- Bearing plate of a switch's spring drive, flat against the welded frame's side wall. Places are (mm forward of the mounting face, height).
- Camshaft (68.9, 366.8): ball bearing 52 × 15. Rocker shaft (130, 435): bush 14 mm outside, which takes about 0.75 × 9.6 = 7.2 kN during closing. Trip shaft (122, 270): needle bearing 16 mm outside. The wall's holes are 2 mm larger.
- Four M8 pillar screws: (136, 461), (136, 187), (20, 187), (43.3, 302.4).
- A steel shelf for the trip coil is joined on at height 233, from 27 to 142 forward. A cable clip takes an M4 screw at (61, 203).
- The closing spring pulls with 2.9 kN, 55.5 mm behind the ball bearing; the next bearing is 85.5 mm in front. Reaction: 2.9 × 141 / 85.5 = 4.8 kN.
- Room: 8 to 152 forward, heights 142 to 472.
- Indoors; 2,000 a year.

The frame's wall is welded and gives these shafts only clearance holes, so this plate has to fix the distances between the three shafts. All the seats are therefore in one flat piece, laser-cut from 5 mm S235, which also welds to the coil's shelf. It is zinc plated.

The laser leaves the bearing seats undersize. The ball bearing's seat is then bored to 51.98 mm, a light press fit, and the other two are reamed to 14 and 16 mm. The rocker shaft's seat is pressed hardest, with 7,200 / (14 × 5) = 103 MPa, which S235 bears. The wider bearings stand out on both sides, into the larger holes of the wall.

The pillar holes are 8.2 mm, close round M8 screws, to hold the plate in line with the rest of the drive.

The outline is a plain rectangle, 137 × 311 mm. It ends 1 mm short of the limits at the rear and the top, where the wall bends and a bush flange stands.

The part in build123d (millimetres):

```python
"""Inner plate. x is minus the distance forward of the mounting face, y is the height, and the face at z = 0 lies on the wall."""

from math import acos, atan2, cos, degrees, dist, radians, sin
from build123d import *

O = (0, 0)
CUT = Mode.SUBTRACT
SMALL_BUSH = (12, 14, 7, 20)
PLATE = 5
MAIN = (-104, 494)
ROCKER = (-130, 435)
PORT = (-60, 350)
TRIP = (-122, 270)
SWING = 54
CRANK_R, CRANK_ANGLE, ROCKER_R, ROCKER_ANGLE = 50, 70, 85, 28
ECCENTRIC = 19
ECCENTRIC_ANGLE = 118
CAM_BEARING = (25, 52, 15)
TRIP_BEARING = (12, 16, 10)
CAM_SEAT = CAM_BEARING[1] - 0.02  # M7
CAGE_X = (-146, -9)
CAGE_Z = 160
PILLARS = ((-136, 461), (-136, 187), (-20, 187))
LATCH_ANGLE = 168
BUFFER_D = 25
SQUEEZE = 0.5
TERMINALS_X = -50
P_CLIP_REACH = 11
LEAD_CLIP = (TERMINALS_X - P_CLIP_REACH, 203)


def polar(at, r, angle):
    return at[0] + r * cos(radians(angle)), at[1] + r * sin(radians(angle))


def bearing(a, b):
    return degrees(atan2(b[1] - a[1], b[0] - a[0]))


def swung(point, angle, about=O):
    return polar(about, dist(about, point), bearing(about, point) + angle)


def seen(point, origin):
    return point[0] - origin[0], point[1] - origin[1]


def apex(a, from_a, b, from_b, side):
    """The point at these distances from a and b, left (1) or right (-1) of the line between them."""
    span = dist(a, b)
    return polar(a, from_a, bearing(a, b) + side * degrees(acos((from_a**2 + span**2 - from_b**2) / (2 * from_a * span))))


def rocker_turn(main):
    return ROCKER_ANGLE - bearing(ROCKER, apex(ROCKER, ROCKER_R, swung(CRANK_PIN, -main, MAIN), LINK, -1))


CRANK_PIN, ROCKER_PIN = polar(MAIN, CRANK_R, CRANK_ANGLE), polar(ROCKER, ROCKER_R, ROCKER_ANGLE)
LINK = dist(CRANK_PIN, ROCKER_PIN)
LATCHED = rocker_turn(SWING)
CAMSHAFT = polar(PORT, ECCENTRIC, ECCENTRIC_ANGLE)
LATCH = [swung(seen(polar(polar(TRIP, 6, LATCH_ANGLE), along, LATCH_ANGLE + 90), ROCKER), LATCHED) for along in (0.45, -3)]
TAIL_ANGLE = bearing(O, LATCH[1])
BUFFER = polar(polar(ROCKER, 158, TAIL_ANGLE), BUFFER_D / 2 - SQUEEZE, TAIL_ANGLE + 90)
PILLAR_HOLE = 8.2


def outline(*corners, mode=Mode.ADD):
    """Draws a polygon in the open sketch; a corner's third number is its radius."""
    with BuildSketch() as shape:
        turning = sum(a[0] * b[1] - a[1] * b[0] for a, b in zip(corners, corners[1:] + corners[:1]))
        Polygon(*[c[:2] for c in corners][:: 1 if turning > 0 else -1], align=None)
        for x, y, radius in (c for c in corners if len(c) == 3):
            fillet(shape.vertices().sort_by_distance((x, y, 0))[0], radius)
    add(shape.sketch, mode=mode)


def oblong(x0, x1, y0, y1, *radius, mode=Mode.ADD):
    outline(*[(x, y, *radius) for x, y in ((x0, y0), (x1, y0), (x1, y1), (x0, y1))], mode=mode)


def holes(d, *places):
    for place in places:
        with Locations(place):
            Circle(d / 2, mode=CUT)


with BuildPart() as plate:
    with BuildSketch():
        oblong(*CAGE_X, CAGE_Z, 471, 3)
        holes(PILLAR_HOLE, *PILLARS, BUFFER)
        holes(SMALL_BUSH[1], ROCKER)
        holes(TRIP_BEARING[1], TRIP)
        holes(CAM_SEAT, CAMSHAFT)
        holes(4, LEAD_CLIP)
    extrude(amount=PLATE)

result = plate.part
```
